Under a pipe-blasting chamber runs a suction duct, and this is its rear length. Spent grit falls in from above and leaves by a hose tail. Datum: the pipe's axis; x counts from the chamber's front face, negative rearward, z up.

- Chamber's flat underside at z −89, with a port from x −405 to −330, 40 mm wide, and a 10 mm drain at x −446.
- Two blast branches, 79 mm wide, run outward and rearward from the pipe's axis at x −289, 48° from it, one 45° to either side of straight down. The duct's top edges must clear them.
- Two 4.2 mm tapping screws come down at x −446, y ±16.
- The duct's front length enters at x −228 with a lip of 72 x 29 mm, 6 mm long, centred at z −105.5; it is glued.
- Hose tail: 63.5 mm plug, 43 mm long and bored 56 mm, at z −127, mouth at x −575; it swivels.
- A catch for the tail: screws at x −538 and −552, seat 41 mm from the tail's axis, 35° from upright toward −y.
- Two wear pads, 65 x 54 x 4 mm, lie on the floor.
- Suction 24 kPa; stay within 250 mm of the axis. 40 a year.

A closed duct with a round socket at one end suits sintering in PA12: no core, no tool, and at 347 mm it stands upright in the machine.

Walls are 4 mm. The tallest side panel is 74 mm inside, so 24 kPa bends it with about 0.5 × 0.024 × (74 / 4)² = 4 MPa. Under the port the floor drops to z −167, which gives the grit about twice the tail's cross-section in which to turn.

The socket is bored 64 mm and 45 deep with a lead-in, so the plug turns freely. Behind it the passage is 59 mm, a shoulder that still lets the 54 mm wear pads in.

At the front the socket for the lip has 0.3 mm of room all round, for paint, glue and the scatter of two sintered parts. That leaves 1.7 mm of wall, backed by the glued lip. Two bosses take the screws, and a flat pad carries the catch.

CAD program (build123d, mm):

```python
"""Rear keel."""

from functools import cache
from math import cos, radians, sin
from build123d import *

LAP_X = -298
GUIDE_X = (-446, -60)
KEEL_TOP, KEEL_HALF, KEEL_EDGE, KEEL_CHAMFER = -89, 38, 7, 11
KEEL_NOSE, KEEL_WAIST, KEEL_BELLY = -98, -122, -171
KEEL_X = (-8, -90, -125, -240, -312, -470)
KEEL_WALL, KEEL_JOINT_X, KEEL_LAP = 4, -228, 12  # sintered in two lengths
KEEL_LAP_GAP = 0.3  # all round the lap, for primer and glue
KEEL_WINDOWS, KEEL_WINDOW_W, DRAIN_X, DRAIN_D = ((-405, -330), (-222, -178)), 40, (GUIDE_X[0], -124), 10  # ports and drains of both lengths; the first of each is in this one
KEEL_SCREWS = ((GUIDE_X[0], -16), (GUIDE_X[0], 16), (-144, 0), (-104, 0))
KEEL_LAND, KEEL_EAR_X, KEEL_EAR_Z, KEEL_EAR_T = KEEL_HALF + 1.5, -207, -85.5, 2.5
SOCKET_Z, SOCKET_D, SOCKET_BORE, SOCKET_END_X, SOCKET_DEPTH = -127, 73, 64, -575, 45
HOSE_CATCH_ANGLE = 125
HOSE_CATCH_X = (-538, -552)
HOSE_CATCH_SEAT = 41
DOWN = (Align.CENTER, Align.CENTER, Align.MAX)
CUT = Mode.SUBTRACT
X = Vector(1, 0, 0)
Y = Vector(0, 1, 0)


def polar(r, angle):
    return r * cos(radians(angle)), r * sin(radians(angle))


def around(x, r, angle):
    """A point at a radius and an angle about the pipe."""
    return Vector(x, *polar(r, angle))


def facing(point, way):
    return Location(Plane(point, z_dir=way))


def pegs(places, d, length, mode=Mode.ADD):
    """Round bosses or holes that run down from each place."""
    with Locations(*places):
        Cylinder(d / 2, length, align=DOWN, mode=mode)


def brick(xs, ys, zs, mode=Mode.ADD):
    with Locations((sum(xs) / 2, sum(ys) / 2, sum(zs) / 2)):
        Box(abs(xs[1] - xs[0]), abs(ys[1] - ys[0]), abs(zs[1] - zs[0]), mode=mode)


def outline(points, plane=Plane.XY, r=0):
    with BuildSketch(plane) as sketch:
        with BuildLine():
            Polyline(*points, close=True)
        make_face()
        if r:
            fillet(sketch.vertices(), r)
    return sketch.sketch


def rounded(plane, w, h, r):
    with BuildSketch(plane) as sketch:
        RectangleRounded(w, h, r)
    return sketch.sketch


def keel_ear_places(y):
    return [facing((KEEL_EAR_X, way * y, KEEL_EAR_Z), Y * way) for way in (1, -1)]


def suction_windows(x0, x1, z0, z1):
    with BuildSketch(Plane.XY.offset(z0), mode=Mode.PRIVATE) as windows:
        for a, b in KEEL_WINDOWS:
            if x0 < a < x1:
                with Locations(((a + b) / 2, 0)):
                    RectangleRounded(b - a, KEEL_WINDOW_W, 12)
        with Locations(*[(x, 0) for x in DRAIN_X if x0 < x < x1]):
            Circle(DRAIN_D / 2)
    extrude(windows.sketch, z1 - z0, mode=CUT)


def keel_body(wall=0):
    """The keel's outer body, or with a wall its duct."""
    nose, step, waist, neck, belly, rear = KEEL_X
    top = KEEL_TOP - wall
    front = [(step - 22, top), (step - 22, KEEL_NOSE - 9)] if wall else [(nose, top), (nose, KEEL_NOSE), (step, KEEL_NOSE)]
    bends = [(waist - wall / 2, KEEL_WAIST + wall), (neck - wall / 3, KEEL_WAIST + wall), (belly - wall / 3, KEEL_BELLY + wall)]
    with BuildPart() as part:
        with BuildSketch(Plane.XZ) as side:
            add(outline([*front, *bends, (rear + wall, KEEL_BELLY + wall), (rear + wall, top)]))
            for point, r in zip(bends, (20 - wall, 60 + wall, 40 - wall)):
                fillet(side.vertices().sort_by_distance((*point, 0))[0], r)
        extrude(amount=KEEL_HALF - wall, both=True)
        fillet([e for e in part.edges() if e.bounding_box().size.Y < 0.01 and e.bounding_box().size.X > 1 and e.center().Z < top - 1], KEEL_EDGE - wall)
        for way in (1, -1):
            cut = KEEL_CHAMFER + wall * 0.6
            corner = [(way * (KEEL_HALF - wall - cut - 1), top + 1), (way * (KEEL_HALF - wall + 1), top + 1), (way * (KEEL_HALF - wall + 1), top - cut - 1)]
            extrude(outline(corner, Plane.YZ.offset(rear - 1)), LAP_X - rear + 2 * wall, dir=X, mode=CUT)
    return part.part


def hose_catch_place(x, height=0):
    way = around(0, 1, HOSE_CATCH_ANGLE)
    return Location(Plane(Vector(x, 0, SOCKET_Z) + way * (HOSE_CATCH_SEAT + height), x_dir=X, z_dir=way))


@cache
def keel():
    mouth = facing((SOCKET_END_X, 0, SOCKET_Z), -X)
    with BuildPart() as part:
        add(keel_body())
        pegs([mouth], SOCKET_D, KEEL_X[-1] - SOCKET_END_X + 1)
        with Locations(hose_catch_place(sum(HOSE_CATCH_X) / 2)):
            Box(40, 18, 8, align=DOWN)
        add(keel_body(KEEL_WALL), mode=CUT)
        pegs([mouth], SOCKET_BORE, SOCKET_DEPTH, CUT)
        pegs([mouth], SOCKET_BORE - 5, KEEL_X[-1] - SOCKET_END_X + 2 * KEEL_WALL, CUT)
        with Locations(mouth):
            Cone(SOCKET_BORE / 2, SOCKET_BORE / 2 + 1.5, 1.5, align=DOWN, mode=CUT)
        ears = keel_ear_places(KEEL_LAND + 0.2 + KEEL_EAR_T)
        for ear in ears:
            y = ear.position.Y
            brick((KEEL_EAR_X - 4, KEEL_EAR_X + 4), (y, y * (KEEL_HALF - 2) / abs(y)), (KEEL_TOP - 5, KEEL_TOP))
            brick((KEEL_EAR_X - 4, KEEL_EAR_X + 4), (y, y - KEEL_EAR_T * y / abs(y)), (KEEL_TOP, KEEL_EAR_Z))
        pegs(ears, 8, KEEL_EAR_T)
        pegs(ears, 3.2, KEEL_EAR_T, CUT)
        bosses = [Pos(x, y, KEEL_TOP) for x, y in KEEL_SCREWS]
        pegs(bosses, 10, 12)
        pegs(bosses, 3.3, 10, CUT)
        pegs([hose_catch_place(x) for x in HOSE_CATCH_X], 2.3, 8, CUT)
        suction_windows(SOCKET_END_X, 0, KEEL_TOP - KEEL_WALL - 1, KEEL_TOP)
    return part.part


def keel_lap(grow=0):
    """The lip by which the front length of the keel enters the rear one."""
    w, h = 2 * KEEL_HALF - KEEL_WALL + 2 * grow, KEEL_TOP - KEEL_WAIST - KEEL_WALL + 2 * grow
    return rounded(Plane((KEEL_JOINT_X, 0, (KEEL_TOP + KEEL_WAIST) / 2), x_dir=Y, z_dir=X), w, h, 4 + grow)


with BuildPart() as part:
    add(keel())
    split(bisect_by=Plane.YZ.offset(KEEL_JOINT_X), keep=Keep.BOTTOM)
    extrude(keel_lap(KEEL_LAP_GAP), -KEEL_LAP / 2 - KEEL_LAP_GAP, mode=CUT)

result = part.part
```
